A 25.4 mm piston rod leaves its air cylinder through this part, which holds a bronze sleeve (28.626 mm outside, 22.2 mm long), a lip seal (25.4 × 31.75 × 3.2 mm) and a wiper for a groove 31.75 mm in diameter and 3 mm wide. With the cylinder's front face as datum, the seat behind it is a 35.5 mm bore 5 mm deep, then a 1-3/8-16 thread to 12.7 mm; a 33 × 1.5 mm O-ring seals the bore. Ahead, the rod's full diameter ends 23.2 mm from the face when drawn in, and NFPA sets a 38.07 mm nose. The sleeve carries up to about 830 N sideways, with 17.2 bar behind the seal. Fitters must renew the seal from the front. The need is 300 a year.

Everything here is concentric with the rod, so I turn it from C45 bar, mill the flats and blacken it.

It screws in against a shoulder. Behind this a 35.45 mm register centres it, then comes the O-ring groove with a 33.1 mm floor, for 20% squeeze, and the thread.

The sleeve is pressed in from the rear against an inner step, with 0.05 mm of interference in a 28.575 mm bore. More than half its length lies inside the cylinder's end, which keeps the nose to 22.2 mm. The lip seal's groove starts 11.5 mm ahead of the shoulder and the wiper's at 17.4 mm, so both stay on the rod's full diameter. The lands between are 26 mm in diameter and don't touch the rod.

Four flats, 34.9 mm across and 19 mm long, take a spanner for seal changes. They leave 1.6 mm of wall over the grooves, the thinnest place in the part.

The part in CadQuery (millimetres):

```python
"""Bearing housing. Z = 0 is the shoulder that seats on the head."""

import cadquery as cq

IN = 25.4
EDGE = 0.5
LEAD_IN = 0.3
THREAD_CHAMFER = 1
NOSE_D = 1.499 * IN  # NFPA pilot for a 1 in rod
NOSE_L = 7 / 8 * IN
NOSE_AF = 1.375 * IN
NOSE_FLAT_L = 0.75 * IN
NOSE_CHAMFER = 0.8
HOUSING_THREAD = 1.375 * IN
HOUSING_IN = 0.5 * IN  # length inside the head
REGISTER_D = 35.5  # centres the housing and takes its O-ring
REGISTER_FIT = 0.05
REGISTER_L = 2
HOUSING_GROOVE_D = 33.1
HOUSING_GROOVE_W = 3.2
BUSH_OD = 1.125 * IN  # bore for a stock oil-impregnated sleeve, ASTM B438, which is 0.05 larger
BUSH_L = 7 / 8 * IN
LAND_D = 26  # clear of the rod
ROD_GROOVE_D = 1.25 * IN  # for the rod seal and the wiper
ROD_SEAL_GROOVE_W = 5 / 32 * IN
ROD_SEAL_AT = 11.5  # rear wall of its groove, ahead of the head
WIPER_GROOVE_W = 3
WIPER_AT = 17.4
WIPER_MOUTH_D = 29


def section(*points, plane="XZ"):
    """Half section of a round feature, from (diameter, height) points."""
    return cq.Workplane(plane).polyline([(d / 2, z) for d, z in points]).close()


register, groove_end, bush_end = REGISTER_D - REGISTER_FIT, -REGISTER_L - HOUSING_GROOVE_W, BUSH_L - HOUSING_IN
housing = section(
    (BUSH_OD, -HOUSING_IN), (HOUSING_THREAD, -HOUSING_IN), (HOUSING_THREAD, groove_end), (HOUSING_GROOVE_D, groove_end),
    (HOUSING_GROOVE_D, -REGISTER_L), (register, -REGISTER_L), (register, 0), (NOSE_D, 0), (NOSE_D, NOSE_L),
    (WIPER_MOUTH_D, NOSE_L), (WIPER_MOUTH_D, WIPER_AT), (LAND_D, WIPER_AT), (LAND_D, bush_end), (BUSH_OD, bush_end),
).revolve(360, (0, 0, 0), (0, 1, 0))

rod_seal_groove = cq.Workplane("XY", origin=(0, 0, ROD_SEAL_AT)).circle(ROD_GROOVE_D / 2).extrude(ROD_SEAL_GROOVE_W)
wiper_groove = cq.Workplane("XY", origin=(0, 0, WIPER_AT)).circle(ROD_GROOVE_D / 2).extrude(WIPER_GROOVE_W)
housing = housing.cut(rod_seal_groove).cut(wiper_groove)

housing = housing.faces("<Z").edges(cq.selectors.RadiusNthSelector(-1)).chamfer(THREAD_CHAMFER)
housing = housing.faces("<Z").edges(cq.selectors.RadiusNthSelector(0)).chamfer(EDGE)
housing = housing.faces(">Z").edges(cq.selectors.RadiusNthSelector(-1)).chamfer(NOSE_CHAMFER)
housing = housing.faces(">Z").edges(cq.selectors.RadiusNthSelector(0)).chamfer(LEAD_IN)

flats = cq.Workplane("XY", origin=(0, 0, NOSE_L)).circle(NOSE_D).rect(NOSE_AF, NOSE_AF).extrude(-NOSE_FLAT_L)

result = housing.cut(flats)
```
